The exhaust end of an extruded suction bar has to be shut airtight, while a silencer tube blows out through it.

- Datum: the bar's end face, its middle (Y) and its underside (Z).
- The bar is 130 x 50 mm with rounded shoulders. It has M4 threads at Y ±59.5, Z 7.5 and 35.5, whose spacing may be 0.6 mm off. The opening is free over Y ±35.2 and Z 12 to 47.5.
- A 1 mm nitrile gasket, within Y ±56.1, needs 20% squeeze.
- The silencer's axis is at Y 0, Z 29.75. Its end is 29.4 mm across, carries an O-ring made for a 29.5 mm bore, and reaches 5.5 mm beyond the bar's end face. It is met blind at assembly and may sag 0.7 mm.
- Exhaust: 1,030 NL/min through a clear way of 20 mm. The chamber round the tube is at −80 kPa.
- Quantity: 240 a year.

Two seals meet here, one round the chamber and one round the exhaust. For the first, lands outside Y ±56.4 stand 0.8 mm proud and touch the bar's metal. They set the gasket's squeeze whatever the screw torque, and the screws lie outside the seal. The 4.8 mm screw holes and 0.6 mm of play round the pilot pad absorb the extrusion's tolerance.

For the second, a 29.5 mm socket goes 8 mm into the pad and leaves 0.3 mm behind the tube's end. Its 1.2 mm lead-in catches a tube that sags 0.7 mm. From there a 20 mm bore runs straight out; 17.2 L/s through 314 mm² is 55 m/s.

The cap is 18 mm thick, so 13 mm remain behind the socket. The screw heads sit in notches 6 mm deep, open to the sides.

It is milled from a 6061-T6 block in two set-ups and black anodised; 240 a year would not repay a casting tool.

CAD program (build123d, mm):

```python
"""Far cap. x runs outward from the gasket's seat, so the bar's end face lies at x = -0.8; y and z count from the bar's middle and underside."""

import math
from build123d import *

LEAD_IN = 0.4
BAR_W = 130
BAR_H = 50
WALL = 2.5
SHOULDER_Z, TOP_W = 30, 117
SLOT_Y = 45
SLOT_W = 14.6
PORT_Y = 59.5
PORT_ZS = (7.5, 35.5)
RIB_TOP = 12
CEILING = BAR_H - WALL
LOFT_Y = SLOT_Y - SLOT_W / 2 - WALL
CAP_T, NOTCH_W, NOTCH_DEEP = 18, 11, 6
CAP_HOLE = 4.8
GASKET_GAP = 0.8
LAND_Y = 56.4  # outside of this the cap seats metal on metal, so its screws stay clear of the gasket
PAD_H, PAD_R, PAD_PLAY = 3, 3, 0.6  # pilot that enters the profile as extruded
PAD_W, PAD_Z0, PAD_Z1 = 2 * (LOFT_Y - PAD_PLAY), RIB_TOP + PAD_PLAY, CEILING - PAD_PLAY
EXHAUST_Z, EXHAUST_D, SOCKET_D, SOCKET_DEEP, SOCKET_LEAD = (RIB_TOP + CEILING) / 2, 20, 29.5, 8, 1.2


def turned(points):
    """A solid of revolution about z through (diameter, z) points."""
    with BuildPart(mode=Mode.PRIVATE) as solid:
        with BuildSketch(Plane.XZ):
            Polygon(*[(d / 2, z) for d, z in points], align=None)
        revolve(axis=Axis.Z)
    return solid.part


def bored(d, depth, lead_in=LEAD_IN):
    """A flat-bottomed bore down from z = 0 with a lead-in."""
    return turned([(0, 0), (d + 2 * lead_in, 0), (d, -lead_in), (d, -depth), (0, -depth)])


def cut(tool, *places, facing=(0, 0, 1)):
    """Cuts a hole at each place, into a face that looks along facing."""
    with Locations(*[Plane(origin=p, z_dir=facing) for p in places]):
        add(tool, mode=Mode.SUBTRACT)


def bar_outline():
    """The outline that bar and cap share."""
    with BuildSketch(mode=Mode.PRIVATE) as outline:
        with BuildLine():
            Polyline((0, 0), (BAR_W / 2, 0), (BAR_W / 2, SHOULDER_Z))
            TangentArc((BAR_W / 2, SHOULDER_Z), (TOP_W / 2, BAR_H), tangent=(0, 1))
            Line((TOP_W / 2, BAR_H), (0, BAR_H))
            mirror(about=Plane.YZ)
        make_face()
    return outline.sketch


CAP_SCREWS = [(s * PORT_Y, z) for s in (-1, 1) for z in PORT_ZS]


def pad_outline(play=0):
    with BuildSketch(mode=Mode.PRIVATE) as pad:
        with Locations((0, (PAD_Z0 + PAD_Z1) / 2)):
            RectangleRounded(PAD_W + 2 * play, PAD_Z1 - PAD_Z0 + 2 * play, PAD_R)
    return pad.sketch


def cap_blank():
    """The cap before its exhaust is bored: the outline, the gasket's seat between two lands, the pilot pad, and four screw holes in notches."""
    with BuildPart(mode=Mode.PRIVATE) as cap:
        with BuildSketch(Plane.YZ):
            add(bar_outline())
        extrude(amount=CAP_T)
        with BuildSketch(Plane.YZ):
            add(bar_outline())
            Rectangle(2 * LAND_Y, 4 * BAR_H, mode=Mode.SUBTRACT)
        extrude(amount=-GASKET_GAP)
        with BuildSketch(Plane.YZ):
            add(pad_outline())
        extrude(amount=-PAD_H)
        chamfer(cap.faces().sort_by(Axis.X)[0].edges(), LEAD_IN)
        with BuildSketch(Plane.YZ.offset(CAP_T)):
            with Locations(*[(y + math.copysign(NOTCH_W / 2, y), z) for y, z in CAP_SCREWS]):
                SlotCenterToCenter(NOTCH_W, NOTCH_W)
        extrude(amount=-NOTCH_DEEP, mode=Mode.SUBTRACT)
        with BuildSketch(Plane.YZ):
            with Locations(*CAP_SCREWS):
                Circle(CAP_HOLE / 2)
        extrude(amount=CAP_T, both=True, mode=Mode.SUBTRACT)
    return cap.part


with BuildPart() as cap:
    add(cap_blank())
    cut(bored(SOCKET_D, SOCKET_DEEP, SOCKET_LEAD), (-PAD_H, 0, EXHAUST_Z), facing=(-1, 0, 0))
    cut(bored(EXHAUST_D, PAD_H + CAP_T), (CAP_T, 0, EXHAUST_Z), facing=(1, 0, 0))  # exhaust outlet

result = cap.part
```
